We need a seat between a grapple's base plate and the outer ring of its slewing bearing, 100 a year. Take z = 0 at the plate's underside, on the turning axis.

The outer ring is 344 mm across. In its top is a recess of 300 mm diameter, 3 mm deep, to centre on. Fourteen M10 × 45 screws on a 322 mm circle, one of them on the rear centre line, come up through its 32 mm height.

The inner ring, 281 mm across, turns inside and stands 5 mm above the outer ring's top. On it sit screw heads 10 mm high, out to radius 129, which must pass under the base plate. A sheet guard of 348 mm inside diameter surrounds everything. The bearing tilts with up to 14 kN m, and a seat that isn't flat will make it bind.

Height comes first. The turning screw heads stand 15 mm above the outer ring, so I put the seating face 18 mm below the base plate, which leaves them 3 mm. A pilot 2 mm high and 299.8 mm across enters the ring's recess and makes the blank 20 mm thick.

It is S355 plate, since it will be welded to the base: laser-cut, then milled and drilled. Welding distorts it, so the face is ground and the holes tapped afterwards, from below. The 288 mm bore clears the inner ring by 3.5 mm all round. The 346 mm rim leaves 1 mm to the guard, with no space for a fillet, so its top edge has a 5 mm bevel for the weld.

The screws reach 13 mm in, and the thread is 15.5 mm long. The worst screw sees 2 × 14/(14 × 0.161) = 12 kN. The tap drillings run right through the seat, and the base plate closes them.

The model, in build123d:

```python
"""Ring seat. Welded under the base, inside the ring guard; it is ground true and tapped for the outer ring afterwards. z = 0 is its top"""

from math import cos, radians, sin
from build123d import *

ON = (Align.CENTER, Align.CENTER, Align.MIN)


def polar(radius, angle, about=(0, 0)):
    return about[0] + radius * cos(radians(angle)), about[1] + radius * sin(radians(angle))


def section(*points):
    """A half section (radius, z) to revolve about z."""
    return Face(Wire.make_polygon([(r, 0, z) for r, z in points]))


M10 = (10, 1.5, 8.5)
LEAD_IN = 1
OUTER_PILOT_D = 300
PILOT_H = 2
PILOT_PLAY = 0.2
OUTER_BOLT_R = 161
OUTER_BOLT_COUNT = 14
OUTER_BOLTS = [polar(OUTER_BOLT_R, 90 + 360 * k / OUTER_BOLT_COUNT) for k in range(OUTER_BOLT_COUNT)]
RING_TAP = (15.5, 18)  # lengths of the thread and of its tap drilling, which runs right through to the base plate
SEAT_DS, SEAT_T, SEAT_BEVEL = (288, 346), 20, 5

bore, rim, pilot, face, edge = SEAT_DS[0] / 2, SEAT_DS[1] / 2, (OUTER_PILOT_D - PILOT_PLAY) / 2, PILOT_H - SEAT_T, LEAD_IN / 2
with BuildPart() as seat:
    revolve(section((bore, 0), (bore, -SEAT_T), (pilot - edge, -SEAT_T), (pilot, edge - SEAT_T), (pilot, face), (rim, face), (rim, -SEAT_BEVEL), (rim - SEAT_BEVEL, 0)), Axis.Z)
    with Locations(*((*at, face) for at in OUTER_BOLTS)):
        Hole(M10[2] / 2)
        Cylinder(M10[0] / 2, RING_TAP[0], align=ON, mode=Mode.SUBTRACT)

result = seat.part
```
